Pressed by one finger with 10 N at most, this button frees a sprung lever at the front of a server's drive tray, and snaps back over it when the lever is shut. From its pin, 2 mm across and held between bearings 5.9 apart, y runs toward the lever and z inward: the front opening is 11.5 wide and flush at z −16, the lever's tongue ends at y −0.6 with its front at z −14, and a coil spring 4.2 across, 10.5 long when fitted, stands on the housing at y −15, z 4.5, round a post that can take the finger's force. Two housing walls, at y −12.8 and 10.6 behind z 4.5, can serve as stops; cooling air passes between them and must not be blocked, and 200,000 are needed a year in UL 94 V-0 plastic. The lever's front plate begins at y 1. Behind z −5 the housing is 9 wide, behind z 5.8 a gap 2.6 wide parts each of the two walls in the middle, and at z 10.25 a metal shield closes the housing.

The finger pushes inward while the catch must move sideways, so the button is a rocker. Its key, 11 wide and 2 thick, is also the catch: its edge overlaps the tongue by 1.2. Rocking 8.5° draws the edge back 14 × sin 8.5° = 2.1.

The spring presses with about 3.5 N at release, 15 from the pin. That asks 3 N at the key's far end and 7.5 N at its crest, 7 from the pin. From the crest the key falls away toward the catch, so that the finger stays far from the pin.

A spigot 3 across centres the spring and meets the post at the end of the stroke. At rest the head lies against the wall at y −12.8. The head is a row of thin fins on a rib, with gaps for the air.

It is moulded in PC-ABS V0 and drawn along its pin, so bore, fins and the two-celled box behind the key all come out in one direction.

CAD program (CadQuery, mm):

```python
"""Button. Rocker: the key's edge is the catch, the head rests against a wall of the housing, and the spigot stops the stroke."""

import cadquery as cq
from math import radians, tan

PLAY = 0.1
DRAFT = 0.5
SCREW_Y = (-29.5, -1.7, 29.5)
BOSS_W = 4.4
PLATE = 2
ROCK_Y, ROCK_Z, PRESS = -14.5, 16, 8.5
ROCK_PIN_D = 2
KEY_Y, KEY_HALF, BOX_HALF, ROCKER_HALF, HUB_R, RIB = (-17.2, 0.6), 5.5, 4.2, 2.8, 2.7, 1.5
GRIPS, GRIP_PITCH, GRIP_Y, KEY_CREST, KEY_DROP = 4, 2.5, -12, -7, 0.9
STEM_Y, SHELF_END, SHELF_Z, HEAD_TOP = -1.1, -17, -6, 8
FINS, FIN_T, FIN_H = (4, 3), 1.2, 2  # either side of the stem
WEB = [(2, 0), (2, 3, 2), (7, HEAD_TOP), (-9, HEAD_TOP), (-4, 3, 2), (-4, -2, 2), (-10, SHELF_Z)]
SPIGOT_D, SPIGOT_H = 3, 1.6


def both(half, centre=0):
    return centre - half, centre + half


def lean(height, angle=DRAFT):
    return height * tan(radians(angle))


def outline(corners):
    """Sketches a polygon with rounded corners."""
    points = [c[:2] for c in corners]
    sketch = cq.Sketch().polygon(points + points[:1])
    for u, v, *radius in corners:
        if any(radius):
            corner = cq.selectors.NearestToPointSelector((u, v, 0))
            sketch = sketch.reset().vertices(corner).fillet(radius[0])
    return sketch.reset()


def span(u, v, radius=0):
    """Sketches the rectangle between two pairs of limits."""
    return outline([(u[i], v[j], radius) for i, j in ((0, 0), (1, 0), (1, 1), (0, 1))])


front, back = -ROCK_Z, PLATE - ROCK_Z
rest = SCREW_Y[0] + BOSS_W / 2 - ROCK_Y
clear = SCREW_Y[1] - BOSS_W / 2 - ROCK_Y - lean(HEAD_TOP, PRESS) - 0.5

# key with its grip grooves; it falls away toward the catch, so that a finger presses far from the pin
grooves = (
    cq.Workplane("YZ", origin=(0, GRIP_Y, front - 0.3))
    .rarray(GRIP_PITCH, 1, GRIPS, 1)
    .circle(0.6)
    .extrude(KEY_HALF, taper=-DRAFT)
)
key = (
    cq.Workplane("YZ")
    .placeSketch(
        outline([(KEY_Y[0], front, 0.5), (KEY_CREST, front), (KEY_Y[1], front + KEY_DROP, 0.6), (KEY_Y[1], back), (KEY_Y[0], back)])
    )
    .extrude(KEY_HALF, taper=DRAFT)
    .cut(grooves)
)

web = (
    cq.Workplane("YZ")
    .placeSketch(outline([(SHELF_END, back - 0.5), (STEM_Y, back - 0.5), (STEM_Y, SHELF_Z), *WEB, (SHELF_END, SHELF_Z)]))
    .extrude(RIB / 2, both=True)
)
head = (
    cq.Workplane("YZ")
    .placeSketch(span((rest, clear), (HEAD_TOP - FIN_H, HEAD_TOP)))
    .extrude(RIB / 2, both=True)
)

# a box of two cells backs the key and seats the spring
middle = (SHELF_END + STEM_Y) / 2
cells = (
    cq.Workplane("YZ")
    .placeSketch(
        *[
            span(cell, (back - 0.3, SHELF_Z - RIB), 0.8)
            for cell in ((SHELF_END + RIB, middle - RIB / 2), (middle + RIB / 2, STEM_Y - RIB))
        ]
    )
    .extrude(BOX_HALF, taper=-DRAFT)
)
box = (
    cq.Workplane("YZ")
    .placeSketch(span((SHELF_END, STEM_Y), (back - 0.5, SHELF_Z), 0.4))
    .extrude(BOX_HALF, taper=DRAFT)
    .cut(cells)
)

# stem, hub, and a head of fins that the air passes between
side = (-ROCKER_HALF, 0, 0)
fins = (
    cq.Workplane("YZ", origin=side)
    .placeSketch(
        *[
            span(both(FIN_T / 2, end * (k + 1) / count), (HEAD_TOP - FIN_H, HEAD_TOP))
            for end, count in zip((rest + FIN_T / 2, clear - FIN_T / 2), FINS)
            for k in range(count)
        ]
    )
    .extrude(2 * ROCKER_HALF)
)
stem = (
    cq.Workplane("YZ", origin=side)
    .placeSketch(span((STEM_Y - 1.5 * RIB, STEM_Y), (SHELF_Z - 1, 0)))
    .extrude(2 * ROCKER_HALF)
)
hub = (
    cq.Workplane("YZ", origin=side)
    .circle(HUB_R)
    .extrude(2 * ROCKER_HALF)
    .union(cq.Workplane("XY").box(2 * ROCKER_HALF, RIB, HEAD_TOP, centered=(True, True, False)))
    .edges("|X")
    .edges(cq.selectors.BoxSelector((-1, -RIB, 0.1), (1, RIB, HEAD_TOP - 0.1)))
    .fillet(0.8)
)
pin = cq.Workplane("YZ", origin=side).circle(ROCK_PIN_D / 2 + PLAY).extrude(2 * ROCKER_HALF)

spigot = (
    cq.Workplane("XY", origin=(0, SCREW_Y[0] - ROCK_Y, SHELF_Z))
    .circle(SPIGOT_D / 2)
    .extrude(SPIGOT_H, taper=10)
)

button = (
    key.union(box)
    .mirror("YZ", union=True)
    .union(web)
    .union(head)
    .union(hub)
    .union(stem)
    .union(fins)
    .cut(pin)
    .union(spigot)
)

result = button
```
